Behind a locked cabinet door, a quarter-turn latch needs the piece that hooks behind the fixed post. The latch has an 8 mm square spindle whose square is 4.5 mm long and ends in an M6 thread. The post is a 15 mm square tube with 3 mm corner radii; its centre lies 34 mm to the side of the spindle axis, and its rear face is 1 mm short of the plane where the spindle's square begins. A quarter turn must free the door completely. Someone may pull on the locked door with 200 N. Indoor use, 120 a year.

A flat lever does this job, laser cut from 5 mm S235, tumbled and zinc plated. The thickness is set by the spindle: its square is 4.5 mm long, so a 5 mm plate stands 0.5 mm proud and the M6 screw clamps it.

The lever reaches 38 mm from the axis. The post's near face is 34 - 7.5 = 26.5 mm away, so the lever laps it by 11.5 mm. It is 20 mm wide; turned upright, it extends 10 mm toward the post and clears it by 16.5 mm.

The 8.3 mm square hole leaves 11.7 mm of width. With 200 N on the post's flat, 29.5 mm out, the stress there is 200 x 29.5 / (11.7 x 5² / 6) = 121 MPa, about half of yield. The corners are rounded to 6 mm, so nothing catches a sleeve when the door is open.

The model, in CadQuery:

```python
"""Latch cam."""

import cadquery as cq

CAM_T = 5
LATCH_X = 34

x0, x1 = -LATCH_X - 4, 10

result = (
    cq.Workplane("XY", origin=((x0 + x1) / 2, 0, 0))
    .rect(x1 - x0, 20)
    .extrude(CAM_T)
    .edges("|Z")
    .fillet(6)
    .cut(cq.Workplane("XY").rect(8.3, 8.3).extrude(CAM_T))  # 8 mm square spindle
)
```
